A laboratory flask hangs from its upright neck, and the top of that neck receives condensers and stoppers. Design this top piece. Depths are measured down from the mouth, on the neck's axis.

What it meets:
- Male cones of standard taper 24/40, ASTM E676: 24.0 mm (+0/-0.15) at the mouth, narrowing 1 mm in 10 on the diameter, 40 mm (±1.5) long.
- The flask's neck, borosilicate glass 3.3, 31 mm outside and 26 mm bore, starting at depth 48 mm. The joint must be gas-tight and free of crevices.
- A spring clip for rims up to 36 mm across, needing 1 mm of lip.
- Padded clamp jaws 25 mm tall, opening 20 to 40 mm.

What it bears: a bending moment of 1.8 N m and 38 N of pull where the clamp holds it, just under the rim; 45 N drawing the cone in under vacuum; -80 °C to 200 °C; solvents and acid.

Quantity: 5,000 a year.

A crevice-free joint to a borosilicate neck means fusing, so this piece is borosilicate glass 3.3 too. The flame must not touch the precise cone. The socket is therefore tooled from tube and ground while loose, and an 8 mm shank, which widens to 31 by 26 mm, keeps the later seal away from the cone.

The bore leaves the flame 0.15 mm a side undersize. A plain 1:10 lap then grinds it, running out below into the wider shank and above into a mouth rounded to 1 mm. The rounding that remains is a lead-in about 0.8 mm wide.

A rolled bead, 32 mm across and 6 mm high, gives the clip a 2.2 mm lip. Below it the outside narrows plainly to 25.3 mm, with about 33 mm of length for the 25 mm jaws.

Just under the bead the wall is 2.1 mm. The section modulus there is 1,000 mm³, so 1.8 N m gives 1.8 MPa, and the pull adds 0.2 MPa. About 7 MPa is usually allowed in this glass.

The model, in CadQuery:

```python
"""Centre socket."""

import cadquery as cq

TAPER = 1 / 10  # on the diameter, ASTM E676


class Neck:
    def __init__(self, mouth, length, top, foot, bead, bead_h, tube, wall, shoulder, lead):
        self.mouth, self.length = mouth, length
        self.top, self.foot = top, foot
        self.bead, self.bead_h = bead, bead_h
        self.tube, self.wall = tube, wall
        self.shoulder, self.lead = shoulder, lead


CENTRE = Neck(24, 40, 27.8, 25.3, 32, 6, 31, 2.5, 2, 1)  # 24/40 socket, ASTM E676
STOCK = 0.15  # a side, ground out of the tooled bore
SHANK = 8  # from a ground cone to its socket's seal, so that the flame spares the cone
SHOULDER_R = 4
STEP_R = 1  # where a socket meets its shoulder
BEAD_BLEND = 0.5
PAST = 1  # a bore runs this far past an open end


def half_section(*corners):
    """A closed outline through corners (r, z, radius)."""
    points = [c[:2] for c in corners]
    section = cq.Sketch().polygon(points + points[:1])
    for r, z, radius in corners:
        if radius:
            section.reset().vertices(cq.selectors.NearestToPointSelector((r, z, 0))).fillet(radius)
    return section.reset()


def socket_outside(n):
    """Half section of bead, socket, shoulder and shank, with the mouth at z = 0."""
    bead_centre, end = (n.bead / 2 - n.bead_h / 2, -n.bead_h / 2), -n.length - SHANK
    body = half_section(
        (0, 0, 0), (0, end, 0), (n.tube / 2, end, 0),
        (n.tube / 2, -n.length - n.shoulder, SHOULDER_R), (n.foot / 2, -n.length, STEP_R),
        (n.top / 2, -n.bead_h / 2, 0), (bead_centre[0], 0, 0))
    return (
        body.push([bead_centre]).circle(n.bead_h / 2).reset().clean()
        .vertices(cq.selectors.NearestToPointSelector((n.top / 2, -n.bead_h, 0)))
        .fillet(BEAD_BLEND)
        .reset()
    )


def tooled_bore(n):
    """Half section of the bore as it leaves the flame: rounded mouth, raw cone, wider shank."""
    wide, bore, end = n.mouth / 2 - STOCK, n.tube / 2 - n.wall, -n.length - SHANK - PAST
    return half_section(
        (0, PAST, 0), (0, end, 0), (bore, end, 0),
        (bore, -n.length - n.shoulder - n.wall / 2, SHOULDER_R - n.wall / 2),
        (wide - n.length * TAPER / 2, -n.length, STEP_R),
        (wide, 0, n.lead), (n.top / 2, 0, 0), (n.top / 2, PAST, 0))


def ground_cone(n):
    """Small and wide end (r, z) of the plain 1:10 cone, which runs out in the shoulder and the rounded mouth."""
    return [(n.mouth / 2 + z * TAPER / 2, z) for z in (-n.length - n.shoulder, 0)]


n = CENTRE

outside, bore = socket_outside(n), tooled_bore(n)
small, wide = ground_cone(n)
section = (
    outside
    .face(bore, mode="s")
    .polygon([(0, 0), (0, small[1]), small, wide, (0, 0)], mode="s")
)

result = cq.Workplane("XZ").placeSketch(section).revolve(360, (0, 0, 0), (0, 1, 0))
```
